Something has to end the stroke of our single-acting lift rams, and a ring on the rod's inner end will do it. Two per truck, 600 a year.

The rod is 40 mm in diameter, with an M12 thread 24 mm deep in its lower end. It moves in a steel tube of 50 mm bore, full of hydraulic oil. At full stroke your upper face meets the iron gland that closes the tube. The gland's end face starts at 42.5 mm diameter, inside its chamfer.

The relief valve opens at 16 MPa, so the rod can pull you against the gland with 20.1 kN. Oil must pass you freely in both directions at 50 mm/s, as the space above you is part of the same chamber. Below the rod there's at least 150 mm of room. You may touch the tube, but you mustn't score it.

This is a stop and not a piston, so it needs no seal. Continuously cast iron bar suits it: it's strong in compression, and it won't score the steel tube if it rubs in oil.

The outside is 47 mm in a 50 mm bore. That leaves about 229 mm² for the oil, yet the ring still overlaps the gland's end face all round. Inside the ring's 1 mm chamfer, the contact runs from 42.5 to 45 mm: 20.1 kN over 172 mm² is 117 MPa, fine for iron.

An M12 screw through a plain 13.5 mm hole holds the ring to the rod and may have to carry the whole pull. At 20 mm thick, the ring shears round the 18 mm screw head with 20.1 kN / (π x 18 x 20) = 18 MPa. It also bends between head and gland, with 20.1 kN x 14 mm / π / 2,230 mm³ = 40 MPa as a mean across the ring. The peak is at the hole's upper edge: a flat ring held at 43.75 mm diameter and loaded round a 13.5 mm hole sees 1.95 x 20.1 kN / (20 mm)² = 98 MPa. Cast iron bar with a tensile strength of 200 MPa stands that twice over. Both faces are alike, so it can't be fitted upside down.

The model, in CadQuery:

```python
"""Stop ring."""

import cadquery as cq

TUBE_D = 60
TUBE_WALL = 5
CLEAR = {3: 3.4, 4: 4.5, 5: 5.5, 6: 6.6, 8: 9, 10: 11, 12: 13.5}

TUBE_BORE = TUBE_D - 2 * TUBE_WALL
STOP_RING_H = 20

ring = (
    cq.Workplane("XY")
    .circle((TUBE_BORE - 3) / 2)  # the oil passes round it
    .circle(CLEAR[12] / 2)
    .extrude(STOP_RING_H)
    .faces("|Z")
    .edges()
    .chamfer(1)
)

result = ring
```
